Needed: a guard for a row of neodymium magnets that travels just above the pads of a linear-motor lane outdoors. It must keep grit and steel scraps off the magnets, and hold a magnet whose glue lets go.

- The magnets are 8 mm thick and hang under a steel yoke of 136 x 1,340 x 12 mm.
- The yoke has three M4 threads in each long side, at its middle and 550 mm either way, 14 mm above the magnets' lower faces.
- The pads lie 5 mm below the magnets. At least 3.5 mm must stay free for running.
- Roller screws end 2 mm from the yoke's sides.
- A ceiling lies 20 mm above the magnets' lower faces.
- The magnets' field must reach the stators undisturbed.
- Ten a year.

Every tenth under the magnets comes out of the running gap, so the cover is a single sheet of 1 mm stainless steel. That leaves 4 mm to the pads. Type 304 is practically non-magnetic, so it does not short-circuit the field as carbon steel would, and it resists rain and grit. A plastic sheet this thin would be a poor catch for a loose magnet.

The sheet is laser-cut and both long edges are folded up, 20 mm high outside, to grip the yoke's 136 mm width. The folds stiffen the long sheet and bring the screws to the sides, so no head stands in the gap. Three 4.5 mm holes a side lie 15 mm above the outer face, level with the yoke's threads. The inside bend radius is 1 mm. The sides stay 1 mm clear of the roller screws. Open short ends would let in grit, and steel scraps that the end magnets draw in, across 136 mm at each end. So each end has a flap folded up from the same sheet, 134 mm wide and 20 mm high outside like the sides. There are 1,342 mm between the two flaps, which leaves 1 mm free at each end of the yoke. The flaps' bends start where the sides stop, so a square notch at each corner of the flat sheet is all the bend relief they need. The notches let water out, but each leaves a slit 1.4 mm wide up the corner, where finer grit and scraps can still get in. They could also come over a flap's top and down the 1 mm gap behind it, so a bead of silicone closes that gap along the yoke's end once the cover is screwed on.

CAD program (CadQuery, mm):

```python
"""Magnet cover. z = 0 is its outer face, 1 mm below the magnets' lower faces."""

import cadquery as cq

CLEAR = {3: 3.4, 4: 4.5, 5: 5.5, 6: 6.6, 8: 9, 10: 11}  # ISO 273 medium
UNIT_PITCH = 1100
POLE_PITCH = UNIT_PITCH / 10
MAGNETS = 12
MAGNET = (85, 85, 8)
COVER_T = 1
COVER_R = 1
COVER_H = 20
COVER_SCREWS_Y = (-550, 0, 550)
YOKE = (136, MAGNETS * POLE_PITCH + 20, 12)


def mirrored(half):
    """A closed outline from its right half."""
    return half + [(-x, y) for x, y in reversed(half)] + half[:1]


def channel(plane, face, reach):
    """A bent channel, its inner faces at +-face, reaching both ways from the plane."""
    section = (
        cq.Sketch()
        .polygon(mirrored([(face + COVER_T, 0), (face + COVER_T, COVER_H), (face, COVER_H), (face, COVER_T)]))
        .vertices("<<Y[1]")
        .fillet(COVER_R)
        .reset()
        .vertices("<Y")
        .fillet(COVER_R + COVER_T)
        .reset()
    )
    return cq.Workplane(plane).placeSketch(section).extrude(reach, both=True)


COVER_SCREW_Z = COVER_T + MAGNET[2] + YOKE[2] / 2

inside = YOKE[0] / 2
flap = YOKE[1] / 2 + COVER_R  # the flaps' bends start where the sides stop; the open corners relieve the bends and let water out
sides = channel("XZ", inside, YOKE[1] / 2)
end_flaps = channel("YZ", flap, inside - COVER_R)
screw_holes = (
    cq.Workplane("YZ")
    .pushPoints([(y, COVER_SCREW_Z) for y in COVER_SCREWS_Y])
    .circle(CLEAR[4] / 2)
    .extrude(YOKE[0], both=True)
)

result = sides.union(end_flaps).cut(screw_holes)
```
